A gearmotor hangs from the inside of a housing cap, and this piece joins the two round the shaft coupling. With z = 0 on the reducer's face, pointing to the cap, in mm:

- Reducer: 80 across, pilot 60 standing 3 high, four M6 threads on a 70 circle at 45 degrees.
- Cap: face at z 83, pilot 58 standing 3 proud, four M5 threads on an 88 circle at 0 degrees.
- Coupling: 36 across from z 11 to 71, with two M6 set screws that stand 2 proud. The one at z 57 is tightened last, from the side.

The reducer is screwed on first, then the whole is screwed to the cap. Everything must afterwards slide through a bore of 100. The piece reacts 50 N m and holds 4.4 kg, whose centre lies 85 behind the reducer's face. It lives in a dry, closed housing. Eighty a year are wanted.

Both sets of screws must be put in from between the two faces, which makes the piece a spool: two flanges 10 thick on a thin waist. It is turned from 6061-T6, and the holes are drilled on the mill.

The waist is 56 outside and 46 inside. That clears the coupling by 5, its set screws by 3 and the M6 screw heads by 2. Under 50 N m it sees under 3 MPa, so access sets its size, not strength.

The foot is 82 across with a 60 recess for the reducer's pilot; the head is 99 across, which just passes the 100 bore, with a 58 recess for the cap's. Both recesses are 4 deep, so the pilots never bottom.

Four 9 mm holes in the head stand in line with the reducer's screws and let the driver through. They lie at 45 degrees, between the M5 holes. One 10 mm hole in the waist at z 57 gives access to the set screw.

The part in CadQuery (millimetres):

```python
"""Motor carrier."""

from math import cos, radians, sin
import cadquery as cq

HULL_X = 222
CAP_T = 9.5
SHIM_T = 0.5  # nominal shim outside the cap; the carrier stays 83 long whichever is fitted
CAP_STATION = HULL_X - SHIM_T - CAP_T
RING_L = 32
COUPLING_STATION = 108
COUPLING_SCREWS_Z = (14, 46)
REDUCER_STATION = 97
CARRIER_L = CAP_STATION - RING_L - REDUCER_STATION
CARRIER_PILOT_D = 58
CARRIER_T = 10
CARRIER_FOOT_D = 82
CARRIER_PCD = 88  # leaves 3.5 between the M5 threads and the cap's rim, a flameproof joint in the bore of 100
CARRIER_WAIST_D = 56
CARRIER_HEAD_D = 99
CARRIER_KEYHOLE_Z = COUPLING_STATION + COUPLING_SCREWS_Z[1] - REDUCER_STATION
CLEAR = {3: 3.4, 4: 4.5, 5: 5.5, 6: 6.6, 8: 8.5}


def ring(pcd, count, start=0, at=(0, 0)):
    """The points of a bolt circle."""
    turns = [radians(start + 360 * k / count) for k in range(count)]
    return [(at[0] + pcd / 2 * cos(a), at[1] + pcd / 2 * sin(a)) for a in turns]


CARRIER_SCREWS = ring(CARRIER_PCD, 4)
FRAME_SCREWS = ring(70, 4, 45)  # 80 frame reducer and 60 frame motor


def turned(points):
    """The half section of a round piece, through (diameter, z)."""
    return cq.Workplane("XZ").polyline([(d / 2, z) for d, z in points]).close()


top, t, foot, waist, head = CARRIER_L, CARRIER_T, CARRIER_FOOT_D, CARRIER_WAIST_D, CARRIER_HEAD_D
part = (
    turned([(60, 0), (foot, 0), (foot, t), (waist, t), (waist, top - t), (head, top - t), (head, top),
            (CARRIER_PILOT_D, top), (CARRIER_PILOT_D, top - 4), (46, top - 4), (46, 4), (60, 4)])
    .revolve(360, (0, 0, 0), (0, 1, 0))
    .faces("<Z or >Z").edges().chamfer(0.5)
)
head_plane = cq.Workplane("XY", origin=(0, 0, top))
part = (
    part
    .cut(cq.Workplane("XY").pushPoints(FRAME_SCREWS).circle(CLEAR[6] / 2).extrude(t))
    .cut(head_plane.pushPoints(FRAME_SCREWS).circle(9 / 2).extrude(-t))  # way for the driver to the reducer's screws
    .cut(head_plane.pushPoints(CARRIER_SCREWS).circle(CLEAR[5] / 2).extrude(-t))
    .cut(cq.Workplane("XZ").center(0, CARRIER_KEYHOLE_Z).circle(10 / 2).extrude(40))  # way to the coupling's set screw
)

result = part
```
